A folding reacher comes apart in the middle. This part stays on the rear shaft and receives the front shaft when the tool is opened.

- Both shafts are channels 12 mm wide and 14 mm high with 1.2 mm walls, in line and open downward when joined. Their side walls can flex at the open edges.
- The rear shaft is held for good, with a 3 mm blind rivet through one wall, 16.5 mm from its end and 10.5 mm below its top.
- The front shaft goes in 20 mm by hand and stops. It has a 3.1 mm hole in the other side wall, 13 mm from its end and at mid-height.
- A 1.8 mm cord runs through inside. Folded, it leaves over the top of the mouth.
- Folded, the front shaft lies 3.5 mm above the rear one and rests on this part.
- Load: 4.5 N, 292 mm beyond the mouth. The joint must also hold 5 N of straight pull.
- 50,000 a year; width up to 25 mm.

The load gives 4.5 x 292 = 1.3 N·m, a couple of about 66 N over the 20 mm socket. A PP moulding 49 mm long with side walls of about 2.4 mm takes it. I estimate about 25 MPa at the ribs near the mouth, with little reserve to yield, so this needs a test.

A slide from each end forms the two sockets, with a stop rib between them and a window in it for the cord. The sockets are drafted, so narrow straight ribs do the fitting. They press on the rear shaft. On the front shaft they leave 0.18 mm of play in height, and only two press, on the flexible edges.

A slit frees a leaf 6 mm wide in one wall. Its 0.55 mm pip clicks into the shaft's hole: 25° on the way in, 60° on the way out.

The top is about 3 mm thick and carries the folded shaft. A notch in it lets the cord out.

The model, in FreeCAD:

```python
"""Sleeve. X runs from its rear end toward the front shaft, Y up from the shafts' lower edges, Z across.
REAR_L, SLEEVE_X and the rivet's 260 count from the rear shaft's other end."""

from math import radians, tan

import FreeCAD as App
import Part
from FreeCAD import Vector

FIT_DRAFT = 0.6
EJECTOR_D, EJECTOR_DEPTH = 4, 0.15
CHANNEL_H = 14
CHANNEL_W, CHANNEL_WALL = 12, 1.2
INSIDE = CHANNEL_W / 2 - CHANNEL_WALL
REAR_L = 276.5  # ends inside the sleeve
FRONT_L, FRONT_X, FOLD_GAP = 297, 3, 3.5
SLEEVE_RIVET = (260, 10.5)
NOTCH_W = 3
NOTCH_L = 4.3
MOULDED_HOLE = 3.2
SLEEVE_X, SLEEVE_L, SLEEVE_FLOOR, SLEEVE_R, SOCKET_L = 249, 49, 2, 1.5, 20
SLEEVE_EJECTORS = (5, 3), (43, 10.5)
SLEEVE_HALF, SLEEVE_GAP = 8.7, 0.1
SOCKET_RIB_W, SOCKET_RIB_H, LEAD_IN_L = 1.2, 0.15, 2
TIGHT, WEB_TIGHT = 0.05, 0.02  # by which a rib presses on a shaft's side, and on its web
PLUG_PLAY = 0.1  # the plug goes in by hand: the ribs stand back from it, but for the two that press on its springy edges
SOCKET_X = SLEEVE_L - SOCKET_L
LEAF_L, LEAF_TIP, LEAF_W, LEAF_SLIT = 13, 2, 6, 1
PIP_L, PIP_W, PIP_H, PIP_RAMP, PIP_BACK = 1.8, 1.8, 0.55, 25, 60
PIP_X = SOCKET_X + LEAF_L
LEAF_FROM, LEAF_TO = SOCKET_X + LEAF_SLIT, PIP_X + LEAF_TIP + LEAF_SLIT / 2  # the middle of the slit round it
LEAF_LOW, LEAF_HIGH = (CHANNEL_H - LEAF_W - LEAF_SLIT) / 2, (CHANNEL_H + LEAF_W + LEAF_SLIT) / 2


def funnel(x1, gap1, x2, gap2):
    """A block along the shaft, wider than the channel by a gap at each end."""
    sections = []
    for x, gap in ((x1, gap1), (x2, gap2)):
        low, high, side = -gap, CHANNEL_H + gap, CHANNEL_W / 2 + gap
        sections.append(Part.makePolygon([
            Vector(x, low, -side),
            Vector(x, high, -side),
            Vector(x, high, side),
            Vector(x, low, side),
            Vector(x, low, -side),
        ]))
    return Part.makeLoft(sections, True)


def socket(root, mouth, side_ribs, web_ribs, play=0):
    """The room for a shaft's end: drafted, with straight ribs that guide the shaft or press on it, and a lead-in.
    side_ribs are (height, how tight), web_ribs their places across the web; two more lie under the channel's edges.
    The ribs at web and edges stand back by play."""
    opening = SOCKET_RIB_H + abs(mouth - root) * tan(radians(FIT_DRAFT))
    places = [(y, side * ((CHANNEL_W + SOCKET_RIB_W) / 2 - tight)) for y, tight in side_ribs for side in (-1, 1)]
    places += [(CHANNEL_H + SOCKET_RIB_W / 2 - WEB_TIGHT + play, z) for z in web_ribs]
    start, length = min(root, mouth), abs(mouth - root)
    ribs = [
        Part.makeBox(length, SOCKET_RIB_W, SOCKET_RIB_W, Vector(start, y - SOCKET_RIB_W / 2, z - SOCKET_RIB_W / 2))
        for y, z in places
    ]
    edge_ribs = [
        Part.makeBox(length, 2 * SOCKET_RIB_W, 2 * SOCKET_RIB_W, Vector(start, -2 * SOCKET_RIB_W - play, z - SOCKET_RIB_W))
        for z in (-CHANNEL_W / 2, CHANNEL_W / 2)
    ]
    lead_in = mouth + (LEAD_IN_L if root > mouth else -LEAD_IN_L)
    room = funnel(root, SOCKET_RIB_H, mouth, opening)
    for rib in ribs + edge_ribs:
        room = room.cut(rib)
    return room.fuse(funnel(lead_in, -SOCKET_RIB_H, mouth, opening + TIGHT)).removeSplitter()


def pip_prism(points):
    """A prism as wide as the pip, at the channel's mid-height, from its (x, z) outline."""
    y = (CHANNEL_H - PIP_W) / 2
    outline = Part.makePolygon([Vector(x, y, z) for x, z in points + points[:1]])
    return Part.Face(outline).extrude(Vector(0, PIP_W, 0))


def sleeve_cores():
    """The rear socket with the window in the stop rib, and the front socket with the cord's notch.
    The detent's pip lies between them: a finger of the rear core forms its steep back."""
    low, high, wall = CHANNEL_WALL, CHANNEL_H - 1.5 * CHANNEL_WALL, -CHANNEL_W / 2
    back, top = PIP_X - PIP_L / 2, wall + PIP_H
    crest, ramp = back + PIP_H / tan(radians(PIP_BACK)), PIP_H / tan(radians(PIP_RAMP))

    window = Part.makeBox(SOCKET_X, CHANNEL_H - 2 * CHANNEL_WALL, 2 * INSIDE, Vector(0, CHANNEL_WALL, -INSIDE))
    finger = pip_prism([
        (REAR_L - SLEEVE_X, wall - SOCKET_RIB_H),
        (back, wall),
        (crest, top),
        (crest, wall / 2),
        (REAR_L - SLEEVE_X, wall / 2),
    ])
    rear_core = (
        socket(REAR_L - SLEEVE_X, 0, [(CHANNEL_H - SLEEVE_RIVET[1], TIGHT), (high, TIGHT)], [-INSIDE, INSIDE])
        .fuse(window)
        .fuse(finger)
        .removeSplitter()
    )

    pip = pip_prism([
        (SOCKET_X, wall - PIP_H),
        (back + PIP_L + ramp, wall - PIP_H),
        (back + PIP_L - ramp, top),
        (SOCKET_X, top),
    ])
    notch_end, notch_y, notch_r = FRONT_X + FRONT_L - SLEEVE_X, CHANNEL_H - CHANNEL_WALL, NOTCH_W / 2
    notch_x = notch_end - NOTCH_L
    notch_round = Part.Arc(
        Vector(notch_x + notch_r, notch_y, -notch_r),
        Vector(notch_x, notch_y, 0),
        Vector(notch_x + notch_r, notch_y, notch_r),
    ).toShape()
    notch_sides = Part.makePolygon([
        Vector(notch_x + notch_r, notch_y, notch_r),
        Vector(notch_end, notch_y, notch_r),
        Vector(notch_end, notch_y, -notch_r),
        Vector(notch_x + notch_r, notch_y, -notch_r),
    ])
    notch = Part.Face(Part.Wire([notch_round] + notch_sides.Edges)).extrude(Vector(0, CHANNEL_WALL + FOLD_GAP, 0))
    front_core = (
        socket(SOCKET_X, SLEEVE_L, [(low, TIGHT), (high, -PLUG_PLAY)], [-NOTCH_W, NOTCH_W], PLUG_PLAY)
        .cut(pip)
        .cut(rear_core)
        .fuse(notch)
        .removeSplitter()
    )
    return rear_core, front_core


sleeve_top = CHANNEL_H + FOLD_GAP - SLEEVE_GAP
draft = SLEEVE_HALF * tan(radians(FIT_DRAFT))
side = Part.makeWedge(
    0, 0, -SLEEVE_FLOOR, -SLEEVE_FLOOR + draft, draft,
    SLEEVE_L, SLEEVE_HALF, sleeve_top, sleeve_top - draft, SLEEVE_L - draft,
).rotated(Vector(0, 0, 0), Vector(1, 0, 0), -90)
long_edges = [e for e in side.Edges if e.BoundBox.ZMax < -SLEEVE_HALF / 2 and e.BoundBox.XLength > SLEEVE_L / 2]
side = side.makeFillet(SLEEVE_R, long_edges)
sleeve = side.fuse(side.mirror(Vector(0, 0, 0), Vector(0, 0, 1))).removeSplitter()
for core in sleeve_cores():
    sleeve = sleeve.cut(core)

ejectors = [
    Part.makeCylinder(EJECTOR_D / 2, EJECTOR_DEPTH, Vector(x, y, SLEEVE_HALF - EJECTOR_DEPTH))
    for x, y in SLEEVE_EJECTORS
]
rivet_hole = Part.makeCylinder(
    MOULDED_HOLE / 2, SLEEVE_HALF, Vector(SLEEVE_RIVET[0] - SLEEVE_X, CHANNEL_H - SLEEVE_RIVET[1], 0)
)

# Slit round the detent's leaf
half = LEAF_SLIT / 2
bend = LEAF_TO - LEAF_SLIT


def slit_line(x1, y1, x2, y2):
    return Part.LineSegment(Vector(x1, y1, -CHANNEL_W / 2), Vector(x2, y2, -CHANNEL_W / 2)).toShape()


def slit_arc(radius, x, y, start, end):
    return Part.makeCircle(radius, Vector(x, y, -CHANNEL_W / 2), Vector(0, 0, 1), start, end)


slit_outline = Part.Wire([
    slit_line(LEAF_FROM, LEAF_LOW - half, bend, LEAF_LOW - half),
    slit_arc(LEAF_SLIT + half, bend, LEAF_LOW + LEAF_SLIT, 270, 360),
    slit_line(LEAF_TO + half, LEAF_LOW + LEAF_SLIT, LEAF_TO + half, LEAF_HIGH - LEAF_SLIT),
    slit_arc(LEAF_SLIT + half, bend, LEAF_HIGH - LEAF_SLIT, 0, 90),
    slit_line(bend, LEAF_HIGH + half, LEAF_FROM, LEAF_HIGH + half),
    slit_arc(half, LEAF_FROM, LEAF_HIGH, 90, 270),
    slit_line(LEAF_FROM, LEAF_HIGH - half, bend, LEAF_HIGH - half),
    slit_arc(LEAF_SLIT - half, bend, LEAF_HIGH - LEAF_SLIT, 0, 90),
    slit_line(LEAF_TO - half, LEAF_HIGH - LEAF_SLIT, LEAF_TO - half, LEAF_LOW + LEAF_SLIT),
    slit_arc(LEAF_SLIT - half, bend, LEAF_LOW + LEAF_SLIT, 270, 360),
    slit_line(bend, LEAF_LOW + half, LEAF_FROM, LEAF_LOW + half),
    slit_arc(half, LEAF_FROM, LEAF_LOW, 90, 270),
])
slit = Part.Face(slit_outline).extrude(Vector(0, 0, CHANNEL_W / 2 - SLEEVE_HALF))

for tool in ejectors + [rivet_hole, slit]:
    sleeve = sleeve.cut(tool)

result = sleeve.removeSplitter()
Part.show(result)
```
